- Outer skin for the rear half of a patrol robot's bumper. It takes the scuffs and passes any touch on to a switch strip.
- Datum: the floor under the robot's middle, y aft.
- The strip's outer face runs along both sides at x = ±253 mm and across the tail at y = 307, with 87 mm corner radii. It spans 80 to 120 mm above the floor and trips within 1.5 mm.
- Behind the strip, 3 mm further in, is a foam cushion from 50 to 125.5 mm up that must be hidden.
- The deck's underside is at 126 mm. Stay at least 45 mm above the floor.
- The front half's skin ends at y = -0.25.
- It may stand out 5 mm from the strip.
- Contact at up to 0.08 m/s; dust, floor cleaner.
- 100 a year.

The skin has to survive scraping along racks, yet let a light touch through to the strip. I take 3 mm EPDM sheet, which stands up to floor cleaner and stays soft. It is a plain band, 75.5 mm high, from 50 to 125.5 mm above the floor. That hides the whole cushion and stays 0.5 mm under the deck.

A band of about 1,050 mm is cut from uncured sheet and cured over a form, so that it keeps the two corners by itself and doesn't pull on the glue. At 100 a year a rubber mould isn't worth making for a shape this plain. The corners have a 90 mm radius outside and 87 inside, to lie on the strip without a gap.

The ends stop at y = 0.25. With the front skin that leaves a 0.5 mm joint at each side. The skin is glued to the switch strips alone, the one at 80 to 120 mm and a second one below it, and bridges the 3 mm space to the foam only along its top 5.5 mm.

The second strip is there for a low touch. With the first alone, the skin's lowest 30 mm, from 50 to 80 mm up, has no strip behind it. At the lower edge about 0.4 N per 100 mm of width then closes the 3 mm space (EPDM at 5 MPa), and the foam takes the push, so a shoe's toe may not trip the switch. I ask the strip's designer for this second one: 30 mm high, 3 mm thick, as long as the first and wired in series with it. It fills the space from 50 to 80 mm up, so the skin stays a plain band and lies flat on both.

The model, in build123d:

```python
"""Rear skin."""

import math
from build123d import *

HALF_WIDTH, NOSE_Y, TAIL_Y = 256, -338, 310
NOSE_R = 496
TAIL_CORNER_R = 90
TAIL = [(HALF_WIDTH, TAIL_Y, TAIL_CORNER_R), (-HALF_WIDTH, TAIL_Y, TAIL_CORNER_R)]
BAND_GAP = 0.25
REAR_BAND = [(HALF_WIDTH, BAND_GAP), *TAIL, (-HALF_WIDTH, BAND_GAP)]
SKIN_T, STRIP_T, CUSHION_T, RIM_T = 3, 3, 15, 2
CUSHION_INSET = SKIN_T + STRIP_T
RIM_INSET = CUSHION_INSET + CUSHION_T
TRAY_INSET = RIM_INSET + RIM_T
FLOOR_Z = 50
DECK_Z = 126
NOTCH_ANGLE, NOTCH_Z, SKIN_TOP = 16.5, 75, DECK_Z - 0.5
X = Vector(1, 0, 0)
Z = Vector(0, 0, 1)
STAND = (Align.CENTER, Align.CENTER, Align.MIN)
CUT = Mode.SUBTRACT


def at(point, way=Z, x=None):
    """A place whose z points along way."""
    return Plane(tuple(point), x_dir=x, z_dir=way).location


def course(corners, inset=0, closed=True):
    """Lines and arcs through corners (x, y, radius), moved to the left by inset."""
    spots, stops = [Vector(*c[:2]) for c in corners], []
    for k, spot in enumerate(spots):
        before = spot - spots[k - 1] if closed or k else spots[1] - spot
        after = spots[(k + 1) % len(spots)] - spot if closed or k < len(spots) - 1 else before
        a, b = before.normalized(), after.normalized()
        turn = math.atan2(a.cross(b).Z, a.dot(b))
        spot += Z.cross(a + b) * inset / (1 + a.dot(b))
        radius = corners[k][2] - inset * math.copysign(1, turn) if len(corners[k]) > 2 else 0
        reach = radius * math.tan(abs(turn) / 2)
        stops.append((spot - a * reach, spot + (b - a).normalized() * radius * (1 / math.cos(turn / 2) - 1) if reach > 0 else None, spot + b * reach))
    edges = []
    for k, (start, middle, end) in enumerate(stops):
        if middle is not None:
            edges.append(Edge.make_three_point_arc(start, middle, end))
        if (closed or k < len(stops) - 1) and (stops[(k + 1) % len(stops)][0] - end).length > 1e-6:
            edges.append(Edge.make_line(end, stops[(k + 1) % len(stops)][0]))
    return edges


def outline(corners, inset=0):
    """A face within corners that run anticlockwise."""
    return Face(Wire(course(corners, inset)))


def strip(corners, thickness, inset=0):
    """The section of a bent sheet, which lies to the left of its corners."""
    a, b = course(corners, inset, False), course(corners, inset + thickness, False)
    return Face(Wire([*a, Edge.make_line(a[-1] @ 1, b[-1] @ 1), *b[::-1], Edge.make_line(b[0] @ 0, a[0] @ 0)]))


def rod(points, way, d, length, mode=Mode.ADD):
    with Locations(*[at(p, way) for p in points]):
        Cylinder(d / 2, length, align=STAND, mode=mode)


def drill(points, way, d, depth):
    rod(points, way, d, depth, CUT)


corners = REAR_BAND
inset = 0
thickness = SKIN_T
zs = (FLOOR_Z, SKIN_TOP)
notched = False
lead_way = None

with BuildPart() as piece:
    with BuildSketch(Plane.XY.offset(zs[0])):
        add(strip(corners, thickness, inset))
    extrude(amount=zs[1] - zs[0], dir=Z)
    if notched:
        half = 2 * NOSE_R * math.tan(math.radians(NOTCH_ANGLE))
        extrude(outline([(0, NOSE_Y + NOSE_R), (-half, NOSE_Y - NOSE_R), (half, NOSE_Y - NOSE_R)]), NOTCH_Z, dir=Z, mode=CUT)
    if lead_way:  # for the switch strip's lead
        drill([lead_way[0]], -X, lead_way[1], TRAY_INSET)

result = piece.part
```
